A card with a few printed lines records a robot's inspection and hangs in sight at the shoulder motor, tied by one corner to a plug with 2 mm cotton twine. It moves with the machine in a dry, dusty hall, gets touched by greasy hands, and must not scratch paint or hurt anyone when it swings. It carries no load but its own weight, nothing limits its size closely, though it should be readable at arm's length, and 200 are needed a year.

Paper would soak up grease and tear at the string, and metal would scratch the paint. A 1 mm polypropylene sheet does neither, wipes clean and bends when it touches something. It is laser-cut, which needs no tool for 200 pieces.

The card is a slanted four-sided shape, 112 mm along its top and bottom edges and 100 mm high, large enough for several lines of print. Its corners are rounded by 3 mm so that they don't scratch.

A single 2.2 mm hole near one corner passes the 2 mm twine but stops its knot. It lies 15 mm from the top edge and about 12 mm from the side, enough plastic that a tug won't tear it out.

CAD program (CadQuery, mm):

```python
"""Inspection tag."""

import cadquery as cq

TAG_HOLE = (35, 85)
thickness = 1

result = (
    cq.Workplane("XY")
    .polyline([(0, 0), (112, 0), (138, 100), (26, 100)])
    .close()
    .extrude(thickness)
    .edges("|Z")
    .fillet(3)
    .faces(">Z")
    .workplane(origin=(0, 0, 0))
    .pushPoints([TAG_HOLE])
    .hole(2.2)
)
```
